Owners of a small posable robot screw armour onto its forearm. This piece covers the left forearm's outer side and gives the armour its fixing points.
- Datum: x outboard from the forearm's middle, y back, z up; the elbow's axis passes through y −6, z 0. All in mm.
- The forearm's flat outer side lies at x 8.5. It spans y −5.6 to 5.6 from z −7.6 to −16; below that it is narrower, about y −4 to 5, and tapers to −3.6 to 4.2 at its end, z −29. Two 2 mm thread-forming screws for plastics, 16 long, enter it along x at y 0, z −19 and −24.6. Under each head stands a brass sleeve, 4.7 in diameter and 4 long; the screw should bite about 4 into the forearm.
- Two M2.5 spacers with 5 mm studs face outboard at (y, z) = (−0.6, −10.5) and (1.4, −33.6).
- A hose to the hand starts from a ferrule on an M2 screw at (9.6, −7.8, −24) and heads down, 25° inboard.
- The armour may be tugged with 5 N.
- Dry indoor use; 200 a year.

The screws fix the thickness. With 4 mm in the forearm and 4 mm in the sleeve, 8 mm of a 16 mm screw is left for this piece, so the sleeves seat at x 16.5. They stand in recesses 1.8 mm deep in a raised block, which centre them. Round the block the plate is only 4.1 mm thick.

That is too thin for a 5 mm stud. The upper spacer therefore stands on a hexagonal pad at x 13.5, and its stud ends level with the back face. The lower one has a block of its own, 5 mm deep, below the end of the base plate. Both studs cut their thread in the nylon, which a 5 N tug hardly loads.

A lug 2.5 mm thick on the front edge holds the ferrule at the hose's angle. The lower end also has a round disc and a small end block, each with a pilot hole for a short screw, and a bolt hole crosses the plate from front to back. All of it is one laser-sintered PA12 piece.

The part in CadQuery (millimetres):

```python
"""Left forearm plate."""

import math
import cadquery as cq

CLEAR = 2.3
PILOT = 1.7
MOUNT_PILOT = 2.1
MOUNT_STUD = 5
SLEEVE_D = 4.7
PLAY = 0.2
EDGE = 0.6  # facet on the disc's rims
FOREARM_SIDE, FOREARM_FRONT, FOREARM_REAR, PLATE_SCREWS, PLATE_SEAT = 8.5, -5.6, 5.6, ((0, -19), (0, -24.6)), 16.5
FOREARM_MOUNTS = ((13.5, -0.6, -10.5), (14.7, 1.4, -33.6))
PLATE_BOLT, DISC_SCREW, PLATE_END_SCREW = (10.5, FOREARM_REAR, -15.4), (12.7, -5, -35), (15, 2, -41)
PLATE_FERRULE, PLATE_FERRULE_TILT = (9.6, -7.8, -24), 25


def wide(half, centre=0):
    return centre - half, centre + half


def block(xs, ys, zs, edge):
    size = [b - a for a, b in (xs, ys, zs)]
    low = (xs[0], ys[0], zs[0])
    return cq.Workplane("XY", origin=low).box(*size, centered=False).edges().chamfer(edge)


FERRULE_LUG = 2.5
tilt = math.radians(PLATE_FERRULE_TILT)
ferrule_plane = cq.Plane(PLATE_FERRULE, xDir=(0, 1, 0), normal=(math.sin(tilt), 0, math.cos(tilt)))

hexagon = (
    cq.Workplane("YZ", origin=FOREARM_MOUNTS[0])
    .polygon(6, 5.4 / math.cos(math.radians(30)))
    .extrude(-2)
)
plate = (
    cq.Workplane("YZ", origin=(FOREARM_SIDE, 0, 0))
    .polyline([(FOREARM_FRONT, -7.2), (FOREARM_REAR, -7.2), (FOREARM_REAR, -30.5), (-3, -30.5), (FOREARM_FRONT, -25)])
    .close()
    .extrude(4.1)
    .faces("<X or >X")
    .edges()
    .chamfer(0.4)
)
disc = (
    cq.Workplane("XZ", origin=(11.4, -2.4, -33.6))
    .circle(5.8)
    .extrude(-2.4 - DISC_SCREW[1])
    .faces("<Y or >Y")
    .edges()
    .chamfer(EDGE)
)
ferrule_lug = cq.Workplane(ferrule_plane).center(0.7, 0).slot2D(1.4 + 2 * 2.6, 2 * 2.6).extrude(FERRULE_LUG)

shield = (
    hexagon
    .union(plate)
    .union(block((11, PLATE_SEAT + 1.8), (-3.6, 3.6), (-28.6, -14.4), 0.4))
    .union(block((FOREARM_MOUNTS[1][0] - MOUNT_STUD, FOREARM_MOUNTS[1][0]), (-3, FOREARM_REAR - 0.4), (-38, -29), 0.4))
    .union(block(wide(1.9, PLATE_END_SCREW[0]), (-2.6, FOREARM_REAR - 0.8), (PLATE_END_SCREW[2], -36.8), 0.4))
    .union(disc)
    .union(ferrule_lug)
)

shield = (
    shield
    .cut(cq.Workplane(ferrule_plane).circle(CLEAR / 2).extrude(FERRULE_LUG))
    .cut(cq.Workplane("YZ", origin=(FOREARM_SIDE, 0, 0)).pushPoints(PLATE_SCREWS).circle(CLEAR / 2).extrude(9))
    .cut(cq.Workplane("YZ", origin=(PLATE_SEAT, 0, 0)).pushPoints(PLATE_SCREWS).circle((SLEEVE_D + PLAY) / 2).extrude(3))
)
for at in FOREARM_MOUNTS:
    shield = shield.cut(cq.Workplane("YZ", origin=at).circle(MOUNT_PILOT / 2).extrude(-(MOUNT_STUD + 0.6)))
shield = (
    shield
    .cut(cq.Workplane("XZ", origin=PLATE_BOLT).circle(CLEAR / 2).extrude(FOREARM_REAR - FOREARM_FRONT))
    .cut(cq.Workplane("XZ", origin=DISC_SCREW).circle(PILOT / 2).extrude(-4.6))
    .cut(cq.Workplane("XY", origin=PLATE_END_SCREW).circle(PILOT / 2).extrude(4.6))
)

result = shield
```
